On a rail-borne bridge inspection robot, a short tower joins the arm to the main tube. Two upright cheeks, 20 mm thick and 490 mm apart inside, stand between the tube's flat side and the arm's bolted plate, which is 130 mm away. This part closes the space between them at two levels, 242 mm apart, so that the four walls resist twisting together. A gust on the arm twists the tower with 65 kN m about the line from tube to plate, and at the same time turns it with 63 kN m about the vertical. The robot lives outdoors, and water must not stand in the closed space. Four are needed a year.

The outline is given: 130 × 490 mm fills the gap on all four sides. What I choose is the thickness. Cheeks and decks form a closed box, 510 × 242 mm between wall middles, so the twist runs round it as 65 × 10⁶ / (2 × 510 × 242) = 263 N per mm of wall. In 12 mm that is 22 MPa of shear. The turn about the vertical bends the decks in their own plane. Even if the two took it all without the cheeks, that would be 63 × 10⁶ × 6 / (2 × 12 × 490²) = 66 MPa at their ends, or 76 MPa together with the shear. Welded 6061 yields at about 115 MPa in tension, or 66 in shear, which leaves room for peaks at the corners. With 6 mm the shear would be 44 MPa before any peak, and the decks could no longer take the turn without the cheeks: alone they would see 131 MPa, which is over the yield.

I laser-cut it from 6061-T6 plate, weld it in and paint it with the tower. A 14 mm hole in the middle lets water through. Both levels take the same piece.

CAD program (CadQuery, mm):

```python
"""Tower deck. One ties the root plate to the tube's top and one to its bottom, which closes a box between the cheeks."""

import cadquery as cq

PLATE = 12  # frames, flanges and lugs
HEAVY = 20  # the arm's bolted flanges, main lugs, feet and pads
DRAIN = 14  # at the low point of each hollow
HANGER_W = 240
ROOT_X = 290
NECK_HALF = 265

TOWER_GAP = 2 * (NECK_HALF - HEAVY)
TOWER_FACE = ROOT_X - 2 * HEAVY

result = (
    cq.Workplane("XY")
    .box(TOWER_FACE - HANGER_W / 2, TOWER_GAP, PLATE)
    .faces(">Z")
    .workplane()
    .hole(DRAIN)
)
```
